Two slanting front corners of a robot gripper's plastic housing need padding, so that a worker's hand or a fixture meets something soft; the robot itself senses the contact and stops. Each corner is a flat 44 mm wide that turns away by 45° along both upright edges, rounded at 9 mm. From the middle of the flat, the housing's lid joint is 30 mm up. The wall starts to taper inward 19 mm down, with a fine 0.6 mm step, and turns under steeply at 29 mm. A knock is about 100 N, and oily hands are likely. With two on each gripper, 1,600 are needed a year.

Softness at the surface is all that is asked, since stopping the arm is the robot's task. A 3 mm skin of NBR does that, and it stands up to oil. It won't absorb much energy: 100 N over some 2,500 mm² is only 0.04 MPa.

The pad is moulded to the housing's shape, with a back that follows the flat, most of both rounded edges, the step and the taper. It can therefore be glued over its whole area with no loose rim to peel.

It is about 45 mm wide and 57 mm high, with 8 mm corners. That keeps it 1.4 mm below the lid joint, so the lid still comes off, and ends it just before the wall turns under. The sides have 2° of draft.

Both upright edges turn by the same 45°, so the pad is symmetrical and one mould serves left and right.

CAD program (build123d, mm):

```python
"""Bumper. Its origin is the middle of the flat, 30 mm below the lid joint; Z points out of the housing and Y down it, so the pad is drawn upside down. The housing's own heights also count downward."""

from build123d import *

GRIPPER_PLAN = ((50, 42), (19, 73), (4, 73), (-46, 42))  # corners of one half
GRIPPER_CORNER, GRIPPER_WALL = 9, 2.5
GRIPPER_FILLET = 1.5  # inside lid and tub, round their floors; one wall more outside
LID_END, TUB_BEND, TUB_END = 27, 76, 91
TUB_SLOPE = 11
TUB_SEAM = 0.6  # the fine step round the tub where it starts to narrow
BUMPER_SIZE, BUMPER_THICK, BUMPER_Z = (46, 58), 3, 57


def turned_over(spots):
    return [(x, -y) for x, y in spots]


def gripper_outline(z, inset):
    with BuildSketch(Plane.XY.offset(z), mode=Mode.PRIVATE) as plan:
        Polygon(*GRIPPER_PLAN, *turned_over(GRIPPER_PLAN)[::-1], align=None)
        offset(amount=-inset - 0.01, kind=Kind.INTERSECTION)
        fillet(plan.vertices(), GRIPPER_CORNER - inset / 2)
    return plan.sketch.face()


def gripper_body(levels, floor, radius):
    """Lofted through the levels, and rounded at the first (floor = 0) or the last (-1)."""
    solid = Solid.make_loft([gripper_outline(*level).outer_wire() for level in levels], ruled=True)
    return solid.fillet(radius, solid.faces().sort_by(Axis.Z)[floor].edges())


def tub_skin(proud=0):
    seam = [] if proud else [(TUB_BEND + TUB_SEAM / 2, 0.9 + TUB_SEAM)]
    return gripper_body([(z, inset - proud) for z, inset in ((LID_END, 0), (TUB_BEND, 0.9), *seam, (TUB_END - 5, 4.5), (TUB_END, TUB_SLOPE))], -1, GRIPPER_FILLET + GRIPPER_WALL)


def hollowed(skin, *rooms):
    with BuildPart() as shell:
        add(skin)
        for room in rooms:
            add(room, mode=Mode.SUBTRACT)
    return shell.part


def tub_face(corner, side, z):
    """The middle of the tub's face that follows this corner of its plan."""
    (x0, y0), (x1, y1) = GRIPPER_PLAN[corner:corner + 2]
    out = Vector(y1 - y0, side * (x0 - x1)).normalized()
    return Plane(((x0 + x1) / 2, side * (y0 + y1) / 2, z), (-out.Y, out.X, 0), out)


def bumper_form():
    """The pad, solid to the back, and the tub that it lies on."""
    flat = tub_face(0, 1, BUMPER_Z).location.inverse()
    with BuildPart() as pad:
        with BuildSketch(Plane.XY.offset(-10)):
            RectangleRounded(*BUMPER_SIZE, 8)
        extrude(amount=11 + BUMPER_THICK, taper=2)
        add(flat * tub_skin(BUMPER_THICK), mode=Mode.INTERSECT)
    return pad.part, flat * tub_skin()


result = hollowed(*bumper_form())
```
